Motor and propeller of a small electric outboard share one shaft. Positions are from the front face of the front bearing, aft positive.

- Bearings 6001 (12 mm bore, 8 mm wide) at 0 to 8 and 96 to 104 mm. They also take the thrust. The rear one is pressed on from the propeller's end.
- Rotor: 16 mm bore, 50 mm long, at 35 to 85 mm, slid on from the front and bonded, with a 5 × 5 × 25 mm key centred at 60 mm.
- Two lip seals for 12 mm, at 107 to 121 mm; water beyond.
- Propeller: 12.1 mm bore, driven by a 4 mm cross pin at 147 mm. A washer for M8 and a lock nut, 11.2 mm together, hold it; the washer must seat on the shaft at 153.2 mm and not clamp the hub.
- Torque 7 Nm; the pin breaks at 35 Nm, and the shaft must survive that.
- Thrust 356 N.
- 4,000 a year.

Seal lips and fresh water call for stainless steel, and the 35 Nm blow for a strong one. I use 316 bright drawn bar with 350 MPa proof stress. The weakest place is the cross hole for the pin; I estimate that it yields at 49 Nm.

The steps follow the order of fitting. A 17.2 mm collar at 85 to 96 mm stops the rotor from the front and the rear bearing from behind. A 15 mm step behind the front bearing passes the forward thrust into it. The rotor's seat is 15.97 mm, which leaves a film for the bond.

The bearing seats are 12.01 mm for a press fit. Behind the rear one the shaft drops to 11.97 mm, so that this bearing slides freely over the seal land and is pressed only on its own seat. At 153.2 mm a shoulder steps down to the M8 thread and takes the washer. The bar is turned from both ends, and all seats are ground between centres so that they run true.

The model, in FreeCAD:

```python
"""Shaft. x runs aft along its axis; the front face of the front bearing, the zero of the positions above, lies at x = -17."""

import FreeCAD as App
import Part
from FreeCAD import Vector

BEARING_W = 8
FRONT_BEARING = -17
REAR_BEARING = 79
STATOR_FROM = 18
STATOR_TO = 68
ROTOR_SEAT = 15.97
ROTOR_KEY_X, ROTOR_KEY_L, ROTOR_KEY, KEYWAY_FLOOR = 43, 25, 5, 5  # parallel key DIN 6885 A 5 x 5 x 25
SHAFT_D, SHAFT_COLLAR, SHAFT_SHOULDER, SHAFT_END = 12, 17.2, 136.2, 152  # the nut draws its washer onto the shoulder, not onto the hub
BEARING_SEAT, SEAL_LAND = 12.01, 11.97  # m5 under the bearings; the land lets the rear one pass
SHEAR_PIN = 130
SHEAR_PIN_D = 4

LAND_FROM = REAR_BEARING + BEARING_W + 1
SHAFT = [(FRONT_BEARING, SHAFT_D / 2 - 0.5), (FRONT_BEARING + 0.5, BEARING_SEAT / 2), (FRONT_BEARING + BEARING_W, BEARING_SEAT / 2), (FRONT_BEARING + BEARING_W, 7.5), (STATOR_FROM - 2, 7.5),
         (STATOR_FROM, ROTOR_SEAT / 2), (STATOR_TO, ROTOR_SEAT / 2), (STATOR_TO, SHAFT_COLLAR / 2), (REAR_BEARING, SHAFT_COLLAR / 2), (REAR_BEARING, BEARING_SEAT / 2), (LAND_FROM, BEARING_SEAT / 2),
         (LAND_FROM, SEAL_LAND / 2), (SHAFT_SHOULDER - 1, SEAL_LAND / 2), (SHAFT_SHOULDER, SHAFT_D / 2 - 0.3), (SHAFT_SHOULDER, 4), (SHAFT_END - 0.8, 4), (SHAFT_END, 3.2)]

points = [Vector(x, r, 0) for x, r in [(FRONT_BEARING, 0), *SHAFT, (SHAFT_END, 0), (FRONT_BEARING, 0)]]
shaft = Part.Face(Part.makePolygon(points)).revolve(Vector(0, 0, 0), Vector(1, 0, 0), 360)

r = ROTOR_KEY / 2
x1 = ROTOR_KEY_X - (ROTOR_KEY_L + 0.2) / 2
x2 = ROTOR_KEY_X + (ROTOR_KEY_L + 0.2) / 2
a = Vector(x1 + r, -r, KEYWAY_FLOOR)
b = Vector(x2 - r, -r, KEYWAY_FLOOR)
c = Vector(x2 - r, r, KEYWAY_FLOOR)
d = Vector(x1 + r, r, KEYWAY_FLOOR)
slot = Part.Wire([
    Part.LineSegment(a, b).toShape(),
    Part.Arc(b, Vector(x2, 0, KEYWAY_FLOOR), c).toShape(),
    Part.LineSegment(c, d).toShape(),
    Part.Arc(d, Vector(x1, 0, KEYWAY_FLOOR), a).toShape(),
])
keyway = Part.Face(slot).extrude(Vector(0, 0, ROTOR_KEY))

pin_hole = Part.makeCylinder((SHEAR_PIN_D + 0.1) / 2, 2 * SHAFT_D, Vector(SHEAR_PIN, 0, -SHAFT_D))

result = shaft.cut(keyway).cut(pin_hole)
Part.show(result)
```
